- A cooker's air inlet has two curved doors, with a spark screen behind each. All slide in one groove above the port and one below. This part forms the groove's floor and depth, and stops the slides when shut.
- Datum: the frame's axis and the port's middle.
- Inside neighbour: the frame, 278.7 mm outer radius, 84 mm high.
- Outside neighbour: a rolled lip, 262 mm long and 9 mm high, flush with the frame's edge.
- Slides: 72 mm high; a door and a screen, each 0.76 mm thick, lie one on the other and need some play. The door is rolled tighter than the groove, so that it springs between lip and screen and stays where it is set.
- Shut, the slides' corner notches end 4 mm to each side of the port's middle. The notches are 7 mm high.
- Screw heads begin 136 mm along the arc to each side.
- Hot, ashy and outdoors; hand force only. 4,000 a year, one design for top and bottom.

Door and screen together are 1.52 mm thick. A spacer of 1.9 mm leaves 0.38 mm, which the door's bow takes up; the door can still flatten by that much to let some ash by. It is stainless 304, bare, since sliding metal would scrape a coat off.

The strip is 5.5 mm high. Behind a 9 mm lip that makes a groove 3.5 mm deep, and the two floors stand 84 − 2 x 5.5 = 73 mm apart, 1 mm more than the slides' height.

At the middle a tooth, 7.9 mm wide, fills the groove to the lip's full height. The slides' notches meet it from both sides, so each stops at the middle and neither can push the other past it.

The piece is symmetrical, so it serves above and below the port. It is 262 mm long, like the lip, and ends short of the screw heads. Laser cutting makes strip and tooth in one; then it is rolled to the frame.

The model, in FreeCAD:

```python
"""Rail spacer, drawn as the upper one.

The frame's axis is x = y = 0; z = 0 is the middle of the lip's height, 37.5 mm above the port's middle.
"""

from math import cos, degrees, radians, sin

import FreeCAD as App
import Part
from FreeCAD import Vector

thin_t = 1.21
draft_r = 277.5
track_t = 1.9
spacer_h, lip_h, door_rail_l, door_stop = 5.5, 9, 262, 8


def polar(r, angle):
    return Vector(r * sin(radians(angle)), r * cos(radians(angle)), -lip_h / 2)


def arc_section(t, inner_r, length):
    """A plain rolled strip, centred on +y."""
    r = inner_r + t / 2
    half = degrees(length / 2 / r)
    outer_r = inner_r + t
    edges = [
        Part.Arc(polar(inner_r, -half), polar(inner_r, 0), polar(inner_r, half)),
        Part.LineSegment(polar(inner_r, half), polar(outer_r, half)),
        Part.Arc(polar(outer_r, half), polar(outer_r, 0), polar(outer_r, -half)),
        Part.LineSegment(polar(outer_r, -half), polar(inner_r, -half)),
    ]
    return Part.Face(Part.Wire([e.toShape() for e in edges]))


spacer_section = arc_section(track_t, draft_r + thin_t, door_rail_l)

# doors and screens shut against this tooth
tooth_w = door_stop - 0.1
relief_z = -spacer_h - lip_h / 2
tooth = Part.makeBox(tooth_w, 2 * draft_r, lip_h, Vector(-tooth_w / 2, 0, relief_z))
relief = Part.makeBox(
    2 * door_rail_l, 2 * draft_r, lip_h, Vector(-door_rail_l, 0, relief_z)
).cut(tooth)

spacer = spacer_section.extrude(Vector(0, 0, lip_h)).cut(relief)

result = spacer
Part.show(result)
```
